Under a hinged lid on a small tray lies a bare 150 mm wafer of 28 g, and something on the lid has to hold it down in a 2 g bump without touching more than its outer 3 mm. Take the wafer's axis and the lid's upper face as datum, x right and y rearwards.

The lid is a ring, 177 outside and 159 inside, with M2 threads at radius 84, at 45° and every 90°. The wafer's top lies 1.4 above that face; its flat, on the right, is 69.3 from the axis. The wafer's seat fills the space out to radius 77.5 and rises 3 above the lid, except for gaps 16 wide at rear, left and front and one 44 wide at right. Hinge screw heads occupy everything ahead of y −84.5 near the middle. Up to 6 above the lid is free. Cleaning is with isopropanol, at 15 to 40 °C.

The wafer stands 1.4 proud of the lid, so a flat springy part can do the pressing without separate springs. PEEK is kind to a wafer's edge, stands isopropanol and bends that far without harm.

It is a ring of the lid's own 177 and 159, milled from 1.5 mm sheet, with four fingers 8 wide that pass through the seat's gaps. Their tips reach 73 from the axis, 2 over the wafer. The one at the flat goes in to 67, which gives 2.3 there. Inner corners and tips are rounded to R2.

With a wafer in place the fingers are lifted but stay nearly level, because the ring rises with them between its screws. So they can touch the wafer right up to their tips, 2 in and 2.3 at the flat, which is within the 3 allowed. The ring springs between its four screws and should press with about 5 N, still to be tested. At a friction of 0.2 on both faces that holds 2 N, against 0.55 N in the bump. The front is cut off straight at y −84, clear of the hinge screws.

The part in FreeCAD (millimetres):

```python
"""Clamp ring. A wafer lifts the PEEK fingers by 1.4, and they touch only its outer 2.3; the ring springs between its screws and presses with 5 N."""

import math

import FreeCAD as App
import Part
from FreeCAD import Vector

CLEAR = {2: 2.4, 2.5: 2.7, 3: 3.4, 4: 4.5}  # clearance holes
LID_D = 177
LID_BORE = 159
RING_T, RING_FLAT_Y = 1.5, -84
RING_HOLES = [
    ((LID_D + LID_BORE) / 4 * math.cos(math.radians(a)), (LID_D + LID_BORE) / 4 * math.sin(math.radians(a)))
    for a in (45, 135, 225, 315)
]
FINGERS, FINGER_W, FINGER_TIP, FLAT_TIP, FINGER_R = 4, 8, 73, 67, 2  # press on the wafer's edge
Z = Vector(0, 0, 1)


def finger(tip, angle=0):
    box = Part.makeBox(FINGER_W, FINGER_W, RING_T, Vector(tip, -FINGER_W / 2, 0))
    return box.rotated(Vector(0, 0, 0), Z, angle)


flat_x = math.sqrt((LID_D / 2) ** 2 - RING_FLAT_Y**2)
right, left = Vector(flat_x, RING_FLAT_Y, 0), Vector(-flat_x, RING_FLAT_Y, 0)
outline = Part.Wire([
    Part.Arc(right, Vector(0, LID_D / 2, 0), left).toShape(),
    Part.LineSegment(left, right).toShape(),  # clears the hinge screws
])
ring = Part.Face(outline).extrude(Vector(0, 0, RING_T))
ring = ring.cut(Part.makeCylinder(LID_BORE / 2, RING_T))

fingers = [finger(FLAT_TIP)] + [finger(FINGER_TIP, i * 360 / FINGERS) for i in range(FINGERS)]
ring = ring.multiFuse(fingers).removeSplitter()

# upright edges at the tips and roots of the fingers
corners = [
    e for e in ring.Edges
    if e.BoundBox.ZLength > RING_T / 2
    and math.hypot(e.CenterOfMass.x, e.CenterOfMass.y) < LID_BORE / 2 + 0.1
]
ring = ring.makeFillet(FINGER_R, corners)

holes = [Part.makeCylinder(CLEAR[2] / 2, RING_T, Vector(x, y, 0)) for x, y in RING_HOLES]
ring = ring.cut(holes)

result = ring
Part.show(result)
```
